Needed: 3,000 seals a year for the oval pistons of a small pneumatic gripper.

- Bore: oval, 20 x 12 mm, anodised aluminium.
- Groove in the piston: root oval 16 x 8 mm, 2.8 mm wide.
- The seal goes on over a flange of 19.92 x 11.92 mm, by hand.
- Pressure comes from one side only, 6 bar, 8 at most, and is vented every cycle.
- Stroke 3.52 mm, for two million cycles, in grease and release-agent mist.
- Only 6.7 N of spring force is there to push the piston home, so drag must stay well below that.

Low drag without pressure and a tight seal with it call for a cup: two thin lips that the air itself spreads. An O-ring would need its full squeeze all the time.

NBR stands grease and mist, and it stretches. The inner edge grows from 41 to 53 mm on its way over the flange, about 30%. A simple compression mould is enough for this shape.

The seal is 2.5 mm high in the 2.8 mm groove. Its heel is 0.9 mm thick and stays 0.3 mm off the bore, so only the lip rubs. Each lip flares 0.12 mm beyond its wall: 2.24 mm of rubber in a 2 mm gap, an 11% squeeze.

The lips are bevelled back 0.35 mm over their last 0.5 mm. The mould parts at their ends, so any flash left there lies away from both sealing edges.

The model, in build123d:

```python
"""Cup seal. Drawn free: its lips press on the bore and on the groove's root."""

from build123d import *

BORE_L = 20
BORE_W = 12
BOSS_H = 0.6
FLANGE_T = 1.2
GROOVE_W, GROOVE_DEPTH = 2.8, 2
SEAL_H, SEAL_HEEL, SEAL_RELIEF, LIP_FLARE, CUP_FLOOR_W = 2.5, 0.9, 0.3, 0.12, 0.3  # the lips are squeezed 11%, for low drag; the air presses them tight
LIP_END_W, LIP_BEVEL_W, LIP_BEVEL_H = 0.5, 0.35, 0.5  # each lip is bevelled back from its sealing edge, so that its end touches nothing
GROOVE_FROM = BOSS_H + FLANGE_T
GROOVE_TO = GROOVE_FROM + GROOVE_W


def oval_sweep(section):
    """A section of (distance from the bore's middle line, z) carried round the oval."""
    half = (BORE_L - BORE_W) / 2
    with BuildPart(mode=Mode.PRIVATE) as ring:
        with BuildSketch(Plane.YZ.offset(half)) as cut:
            Polygon(*section, align=None)
        revolve(axis=Axis((half, 0, 0), (0, 0, -1)), revolution_arc=180)
        extrude(cut.sketch, amount=2 * half, dir=(-1, 0, 0))
        add(ring.part, rotation=(0, 0, 180))
    return ring.part


def seal_section():
    """From the heel's inner corner, over both lips, to its outer corner."""
    root, wall, lips = BORE_W / 2 - GROOVE_DEPTH, BORE_W / 2, GROOVE_TO - SEAL_H
    heel, floor = wall - SEAL_RELIEF, GROOVE_TO - SEAL_HEEL
    middle = (root + heel) / 2
    inner, outer = root - LIP_FLARE + LIP_BEVEL_W, wall + LIP_FLARE - LIP_BEVEL_W
    return [
        (root, GROOVE_TO), (root, floor), (root - LIP_FLARE, lips + LIP_BEVEL_H), (inner, lips),
        (inner + LIP_END_W, lips), (middle - CUP_FLOOR_W / 2, floor), (middle + CUP_FLOOR_W / 2, floor), (outer - LIP_END_W, lips),
        (outer, lips), (wall + LIP_FLARE, lips + LIP_BEVEL_H), (heel, floor), (heel, GROOVE_TO),
    ]


with BuildPart() as seal:
    add(oval_sweep(seal_section()))

result = seal.part
```
